- Holds an inductive switch square to the back of a track's web, so that its depth can be set and locked.
- Datum: the switch's axis, on the web's rear face.
- Switch: threaded brass barrel, M8 x 1, 35.5 mm long, passing through a hole in the web. It is set by turning, then locked by thin nuts, 13 mm across flats, at 3 N m.
- Two M5 bolts, 14 mm either side of the axis, with 10 mm washers, clamp it to the web.
- An angled lead turns with the switch; the fitter needs some choice in where it points.
- Indoors, carbon dust.
- 300 a year.

A nut alone could not fix the barrel's depth before locking, so the plate itself carries the thread. The barrel screws through it at 1 mm a turn, and a nut then jams against the plate.

Thickness follows from the thread. Sheet of 2.66 mm gives 2.66 turns. At 3 N m the nut pulls with about 1,900 N, which puts roughly 45 MPa of shear on the brass threads.

Stainless 304 needs no coating in the tapped hole. The outline and bolt holes are laser-cut; the middle hole is then drilled and tapped in a jig, to keep the thread square to the face.

The plate is 46 x 27 mm, which leaves 4 mm beyond the bolts' washers at each end. It is symmetric, so it can be bolted on either way round. That shifts the thread by half a turn, and the lead points the same way at every 0.5 mm of depth instead of every 1 mm.

CAD program (build123d, mm):

```python
"""Sensor plate. Its middle hole is tapped M8 x 1, ISO 261."""

from build123d import *

PITCH = 14
BOLT_D, BOLT_SPAN = 5.3, 2 * PITCH  # ISO 273 holes for the track's two M5 bolts
PLATE_L, PLATE_W = 46, 27
PLATE_T = 2.66  # the thinnest stock sheet that takes the switch's thread
SWITCH_D = 8
UP = (Align.CENTER, Align.CENTER, Align.MIN)
seat = SWITCH_D

with BuildPart() as plate:
    Box(PLATE_L, PLATE_W, PLATE_T, align=UP)
    Hole(seat / 2)
    with GridLocations(BOLT_SPAN, 0, 2, 1):
        Hole(BOLT_D / 2)

result = plate.part
```
